Two magnet rings must turn with the rear end of a motor shaft, one for speed and one for position, at up to 3,200 rpm. Distances run from the hub's front end. The shaft end is 13.97 mm across, enters 24 mm deep, and has a flat 0.8 mm deep centred at 4.5 mm, for an M4 x 6 set screw. The speed ring, 34 mm outside, 28 mm bore and 10 mm long, stands from 18 to 28 mm inside a fixed tooth ring of 36 mm bore; it is magnetised across its wall. The position ring, 32 x 22 x 3 mm, stands from 32 to 35 mm. Both are bonded on. Make 5,000 a year.

Steel is needed here for more than strength: the speed ring is magnetised across its wall, so its flux has to return through whatever lies beneath. A free-cutting grade turns quickly from bar, and every feature but the set screw's thread is round.

The bore is 14 mm, a close sliding fit with 0.03 mm of play, so the ring runs nearly true in its 1 mm gap. The front is 25 mm across. That gives the set screw 5.5 mm of wall, and with the shaft's flat the whole screw stays below the surface.

A 30 mm collar from 16 to 18 mm stops the speed ring. Its seat is 27.96 mm, which leaves 0.04 mm for adhesive, and has 7 mm of steel beneath it for the flux. At 32 mm the hub steps down to 21.96 mm, and the step stops the position ring. Small chamfers lead both rings on.

The part in build123d (millimetres):

```python
"""Sensor hub."""

from build123d import *

LEAD_IN = 0.5
GLUE_GAP = 0.04
STUB_D = 14
STUB_X = 254
PLUG_X = 258.5
TACHO_X = 272
TACHO_RING = (34, 28)
POSITION_RING, POSITION_T, POSITION_X = (32, 22), 3, 286
SENSOR_HUB_D, SENSOR_COLLAR_D, SENSOR_COLLAR_T, SET_SCREW_D = 25, 30, 2, 4


def half_section(points, rounds=None):
    """A sketch to revolve about z, from (radius, z) corners; rounds maps a corner's index to its radius."""
    with BuildSketch(Plane.XZ) as sketch:
        Polygon(*points, align=None)
        for index, radius in (rounds or {}).items():
            fillet(sketch.vertices().sort_by_distance((*points[index], 0))[0], radius)
    return sketch.sketch


def to_axis(contour):
    """A turned contour, closed along the axis."""
    return half_section([(0, contour[0][1]), *contour, (0, contour[-1][1])])


def face_at(origin, normal):
    return Plane(origin=origin, z_dir=normal)


SENSOR_HUB = [
    (SENSOR_HUB_D / 2 - LEAD_IN, 0), (SENSOR_HUB_D / 2, LEAD_IN), (SENSOR_HUB_D / 2, TACHO_X - STUB_X - SENSOR_COLLAR_T),
    (SENSOR_COLLAR_D / 2, TACHO_X - STUB_X - SENSOR_COLLAR_T), (SENSOR_COLLAR_D / 2, TACHO_X - STUB_X),
    ((TACHO_RING[1] - GLUE_GAP) / 2, TACHO_X - STUB_X), ((TACHO_RING[1] - GLUE_GAP) / 2, POSITION_X - STUB_X - LEAD_IN), ((TACHO_RING[1] - GLUE_GAP) / 2 - LEAD_IN, POSITION_X - STUB_X),
    ((POSITION_RING[1] - GLUE_GAP) / 2, POSITION_X - STUB_X), ((POSITION_RING[1] - GLUE_GAP) / 2, POSITION_X + POSITION_T - STUB_X - LEAD_IN),
    ((POSITION_RING[1] - GLUE_GAP) / 2 - LEAD_IN, POSITION_X + POSITION_T - STUB_X)]

with BuildPart() as hub:
    revolve(to_axis(SENSOR_HUB), Axis.Z)
    with Locations(face_at((0, 0, 0), (0, 0, -1))):
        CounterSinkHole(STUB_D / 2, STUB_D / 2 + 0.3, counter_sink_angle=90)
    with BuildSketch(face_at((0, 0, PLUG_X - STUB_X), (-1, 0, 0))):
        Circle(SET_SCREW_D / 2)
    extrude(amount=SENSOR_HUB_D, mode=Mode.SUBTRACT)

result = hub.part
```
